Through the filler of a battery cell, things can fall or be poked on to soft porous separators. A guard has to lie over them. Heights are from the separators' top edges; x runs across the plates, y along them, from the cell's centre.
- Rows of plate lugs rise at y = -45 and y = +45 mm, and outward from there.
- Jar walls stand at x = ±67.7 mm.
- Two lead-out straps pass over, about 14 mm up, from y = ±39 mm outward. The filler tube ends at 14 mm.
- Gas must rise and water must sink through it.
- It lies in acid of 1.24 kg/l, loose, and must not wander. It goes in from the side before the stack enters the jar.

A flat sheet does this, so I cut it from 1.5 mm rigid PVC on a rule die. PVC bears the acid, insulates and is denser than the acid, so it stays down.

The outline is 133 x 87 mm with 4 mm corners. That leaves 1.5 mm to each row of lugs and about 1.2 mm to each jar wall, so the sheet can't wander. Its long edges reach 4.5 mm under the straps, which stop it from lifting out.

Sixty holes of 7 mm at 13 mm pitch open a fifth of the area to gas and water. The 6 mm bridges between them keep the sheet stiff and are easy to cut cleanly.

The part in FreeCAD (millimetres):

```python
"""Baffle. Guards the separators under the vent; it lies on them between the lugs, and the straps keep it in"""

import FreeCAD as App
import Part
from FreeCAD import Vector

BAFFLE_W, BAFFLE_L, BAFFLE_T, BAFFLE_R, BAFFLE_HOLE, BAFFLE_HOLE_PITCH = 133, 87, 1.5, 4, 7, 13


def perforation(width, length, pitch):
    nx, ny = width // pitch, length // pitch
    return [
        Vector((i - (nx - 1) / 2) * pitch, (j - (ny - 1) / 2) * pitch, 0)
        for i in range(nx)
        for j in range(ny)
    ]


baffle = Part.makeBox(BAFFLE_W, BAFFLE_L, BAFFLE_T, Vector(-BAFFLE_W / 2, -BAFFLE_L / 2, 0))
corners = [e for e in baffle.Edges if abs(e.CenterOfMass.z - BAFFLE_T / 2) < 1e-6]
baffle = baffle.makeFillet(BAFFLE_R, corners)

holes = [
    Part.makeCylinder(BAFFLE_HOLE / 2, BAFFLE_T + 2, p - Vector(0, 0, 1))
    for p in perforation(BAFFLE_W, BAFFLE_L, BAFFLE_HOLE_PITCH)
]
baffle = baffle.cut(holes)

result = baffle
Part.show(result)
```
